One pole of a 48 V busbar connector gathers 250 A and must send 125 A to the left and 125 A to the right. The current arrives through a flat contact flange, 5.4 mm wide, welded on from 4.2 to 27.4 mm behind the mounting face and from 1.5 mm left of the middle to 3.9 mm right of it. At each outer end, about 29 mm from the middle, the stripped strands of two 6 AWG wires are welded on, pressed to a pad 11.6 mm wide and 6.5 long. The connector's rear cover ends 30 mm behind the mounting face. Pads 0.6 mm high on its 2 mm end wall clamp the part on posts that stand 9.5 mm either side of the middle and end 15.4 mm behind the mounting face. It must hold a 150 N tug on the wires, and 100,000 are used a year.

A single flat T does the whole job: the stem takes the contact flange and the crossbar takes a pair of wires at each end. I blank it from 3 mm copper strip in one stroke, with no bends, and leave it unplated because every joint on it is a weld.

The crossbar is 58 mm long and 12 mm wide, which just covers the 11.6 mm pads, except at their outer corners, which overhang its rounded ones by 0.5 mm. Each arm has 36 mm², so 125 A makes 3.5 A/mm². The stem is 8.5 mm wide. If the flange feeds evenly along its 23.2 mm, the 11.2 mm ahead of the crossbar bring in 121 A, and the stem's 25.5 mm² carry that at 4.7 A/mm².

All corners are rounded to 1.5 mm, including the two inner ones where stem and crossbar meet. The crossbar's plain edges, front and back, are the faces that the connector clamps.

CAD program (CadQuery, mm):

```python
"""Tail. The origin is the middle of the connector's mounting face, with z pointing forward; the face that takes the welds lies at y = 8."""

import cadquery as cq

clip_wall = 2
cover_end = 30
pad_h = 0.6
flange_z = 4.2
flange_x = -1.5
tail_t, tail_y, tail_w, tail_l, stem_x = 3, 8, 12, 58, 7
tail_end = cover_end - clip_wall - pad_h
tail_front = tail_end - tail_w

outline = [
    (-tail_l / 2, -tail_end),
    (tail_l / 2, -tail_end),
    (tail_l / 2, -tail_front),
    (stem_x, -tail_front),
    (stem_x, -flange_z),
    (flange_x, -flange_z),
    (flange_x, -tail_front),
    (-tail_l / 2, -tail_front),
]

tail = (
    cq.Workplane("XZ", origin=(0, tail_y, 0))
    .polyline(outline)
    .close()
    .extrude(-tail_t)
    .edges("|Y")
    .fillet(tail_t / 2)
)

result = tail
```
